A glass laser tube rests in two cradles, each of which must rise 14 mm by hand. An M4 stainless screw, fixed in the cradle, points straight down and passes through a clearance hole in the stand. Your piece sits on the stand, turns on that screw and lifts the cradle.

From the stand's seat upward: the cradle's underside is at 10 mm in its lowest position. At full lift the screw's tip still reaches 0.88 mm below the seat. The stand is 8 mm thick, and its two uprights leave a gap 26 mm wide round the screw; front and back are open for the fingers.

The load is up to 30 N, downward. It is turned only during alignment, in small steps. 200 a year.

This is a knob and a nut in one. At 22 mm across it leaves 2 mm to each upright and stands out 7 mm at the front and back of the 8 mm stand, where the fingers reach it.

It is 6 mm thick, which leaves 4 mm below the cradle at its lowest. The M4 thread runs right through: 1.5 diameters, ample for 30 N in aluminium, and the screw fills it over the whole 14 mm lift. One turn lifts 0.7 mm, so full lift takes 20 turns.

With friction of 0.15 in the thread and on the seat, 30 N needs about 40 N mm. That is under 4 N at the rim.

The edges have 0.5 mm chamfers. The wheel is turned from 6061-T6 bar and tapped in the same chucking, so it runs square on its seat.

CAD program (build123d, mm):

```python
"""Height wheel."""

from build123d import *

HEIGHT_WHEEL = (22, 6, 0.5)
EDGE = 0.3


def outline(points):
    area = sum(a[0] * b[1] - a[1] * b[0] for a, b in zip(points, points[1:] + points[:1]))
    return points if area > 0 else points[::-1]


def section(points):
    """The half section (radius, z) of a turned piece."""
    with BuildSketch(Plane.XZ) as half:
        Polygon(*outline(points), align=None)
    return half.sketch


def ring_section(bore, d, z0, z1, edge=EDGE):
    return section([(bore / 2, z0), (d / 2 - edge, z0), (d / 2, z0 + edge), (d / 2, z1 - edge), (d / 2 - edge, z1), (bore / 2, z1)])


with BuildPart() as wheel:
    revolve(ring_section(4, HEIGHT_WHEEL[0], 0, *HEIGHT_WHEEL[1:]), Axis.Z)

result = wheel.part
```
